- Drives a prosthetic thumb across the palm, and must hold it there when the power is off.
- Mate: a hardened gear sector of 20 teeth, right-handed, module 0.7, 20° pressure angle, 5 mm wide. Axes cross at 90°, 11.05 mm apart; reduction 20:1.
- Two bronze guides, bore 5 mm and 1.5 mm wide, have their inner faces 4.55 mm either side of the sector's axis. They also take end thrust.
- Housing bore round the worm: 9.5 mm.
- A gearmotor's 2.8 mm square shaft enters from one end. It may carry torque only.
- A knock on the thumb pushes 450 N along the worm, either way. Grease.
- 200 a year.

Holding without power needs a lead angle below the friction angle, about 5.7° at a friction of 0.1. The 20:1 ratio asks for a single start, and the centre distance leaves an 8.1 mm pitch diameter beside the 14 mm sector. The angle is then atan(0.7 / 8.1) = 4.9°, so the worm should lock; that must be tested in grease.

It runs on its own 4.97 mm journals. A 2.9 mm square bore goes right through and lets the motor's shaft float, so no thrust reaches the gearmotor. Shoulders of 6.25 mm meet the guides: 450 N on 11 mm² is 41 MPa, which bronze bears.

The thread is 9.3 mm across and tapers off at both ends. It is chased on the bar in 16MnCr5. The worm is then case-hardened against the knock, ground on the journals, and nickel-plated.

The part in FreeCAD (millimetres):

```python
"""Worm. Single start, right-handed; it runs on journals of its own, and the gearmotor's square only turns it."""

import FreeCAD as App
import Part
from FreeCAD import Vector
from math import pi, radians, tan

SQUARE = 2.8
SQUARE_EDGE = 0.5
SQUARE_PLAY = 0.1
RUNNING_PLAY = 0.03
WORM_MODULE = 0.7
WORM_D = 8.1
WORM_LENGTH = 9
PRESSURE_ANGLE, WORM_TIP_D, WORM_JOURNAL_D = 20, 9.3, 5
GUIDE_W = 1.5
GUIDE_Y = WORM_LENGTH / 2 + 0.05


def outline(corners):
    """A face through corners (x, z)."""
    points = [Vector(x, 0, z) for x, z in corners]
    return Part.Face(Part.makePolygon(points + points[:1]))


def turned(profile):
    """A piece revolved about z from its (r, z) profile."""
    return outline(profile).revolve(Vector(0, 0, 0), Vector(0, 0, 1), 360)


def square(flats, length):
    bar = Part.makeBox(flats, flats, 2 * length, Vector(-flats / 2, -flats / 2, -length))
    upright = [e for e in bar.Edges if e.BoundBox.ZLength > length]
    return bar.makeFillet(SQUARE_EDGE, upright)


WORM_ROOT_R, WORM_JOURNAL_R, WORM_END = WORM_D / 2 - 1.25 * WORM_MODULE, (WORM_JOURNAL_D - RUNNING_PLAY) / 2, GUIDE_Y + GUIDE_W - 0.15
WORM_HALF = [(WORM_JOURNAL_R - 0.2, WORM_END), (WORM_JOURNAL_R, WORM_END - 0.2), (WORM_JOURNAL_R, WORM_LENGTH / 2), (WORM_ROOT_R - 0.05, WORM_LENGTH / 2),
             (WORM_TIP_D / 2, WORM_LENGTH / 2 - 0.8)]

lead, tip = pi * WORM_MODULE, WORM_TIP_D / 2 + 0.1
half = lambda r: lead / 4 + (r - WORM_D / 2) * tan(radians(PRESSURE_ANGLE))
groove = outline([(WORM_ROOT_R, -half(WORM_ROOT_R)), (tip, -half(tip)), (tip, half(tip)), (WORM_ROOT_R, half(WORM_ROOT_R))])
helix = Part.Wire(Part.makeHelix(lead, lead, WORM_D / 2))
turn = helix.makePipeShell([groove.OuterWire], True, True)

part = turned([(0, WORM_END)] + WORM_HALF + [(r, -z) for r, z in WORM_HALF[::-1]] + [(0, -WORM_END)])
part = part.rotated(Vector(0, 0, 0), Vector(0, 0, 1), 100)
for k in range(-3, 3):
    part = part.cut(turn.translated(Vector(0, 0, k * lead)))
part = part.cut(square(SQUARE + SQUARE_PLAY, WORM_LENGTH))

result = part
Part.show(result)
```
